A helicopter's landing gear has two sprung arches that stand on tubular skids. This part joins an arch's foot to a skid.

- Datum: where the leg's axis meets the skid's; z up the leg.
- Skid: 6061 tube, 44.45 mm outside, 3 mm wall, at 76.4° to the leg.
- Arch: 7075 tube, 38.1 mm outside, which can't be welded. It ends at z = 35 and has a 6.2 mm cross hole at z = 85, square to the plane of leg and skid.
- A 3 mm gusset of 6061 braces the corner between leg and skid.
- Load: 5.2 kN along the leg at touchdown.
- Arches must be replaceable.
- Mud, grass and salt water. 120 a year.

One end must weld and the other must come apart, so this is a sleeve: welded to the skid, with the arch bolted inside. The skid's own 44.45 x 3 mm tube in 6061 fits. Its 38.45 mm bore takes the 38.1 mm arch with 0.35 mm of play, and no second stock size is needed.

The tube spans z = 10 to 130. The arch therefore sits 95 mm deep, 2.5 times its diameter, which carries side loads without leaning on the bolt. The lower end is coped with a 44.5 mm cutter at 76.4°, so that it saddles the skid and reaches down its flanks for the weld.

The arch stops short of the skid, and the M6 bolt takes the touchdown load. On two 3 mm walls it presses with 5,200 / (6 x 6) = 144 MPa, about half of the alloy's yield. The 6.2 mm hole is drilled through both walls in a jig.

Without a drain the socket would be a cup: the weld closes its foot, and salt water that seeps in past the arch would stay there, corrode the arch and could seize it. So a 6 mm hole runs through both walls at z = 20, parallel to the bolt's. It lies above the weld and below the arch's end, and drains both flanks of the skid; the last 6 mm or so of water, which can stay beneath it, doesn't reach the arch. It is drilled before welding, as the drill would otherwise cut into the top of the skid. The arch goes in greased.

The model, in CadQuery:

```python
"""Skid socket. Coped and welded to the skid; the arch, whose alloy doesn't weld, is bolted into it."""

import math
import cadquery as cq

SKID_D = 44.45
SKID_WALL = 3
RAKE = 14
SPLAY = 14
SOCKET_SPAN = (10, 130)
LEG_BOLT = 85
DRAIN = (6, 20)  # diameter, and height: above the weld and below the arch's end


def sin(a):
    return math.sin(math.radians(a))


def cos(a):
    return math.cos(math.radians(a))


LEG_ANGLE = math.degrees(math.acos(cos(SPLAY) * sin(RAKE)))

cope = (
    cq.Workplane(cq.Plane(origin=(0, 0, 0), xDir=(0, 1, 0), normal=(sin(LEG_ANGLE), 0, cos(LEG_ANGLE))))
    .circle(44.5 / 2)
    .extrude(35, both=True)
)
leg_bolt = cq.Workplane("XZ").center(0, LEG_BOLT).circle(6.2 / 2).extrude(SKID_D, both=True)
drain = cq.Workplane("XZ").center(0, DRAIN[1]).circle(DRAIN[0] / 2).extrude(SKID_D, both=True)

start, end = SOCKET_SPAN
result = (
    cq.Workplane("XY")
    .workplane(offset=start)
    .circle(SKID_D / 2)
    .circle(SKID_D / 2 - SKID_WALL)
    .extrude(end - start)
    .cut(cope)
    .cut(leg_bolt)
    .cut(drain)  # before welding, to spare the skid
)
```
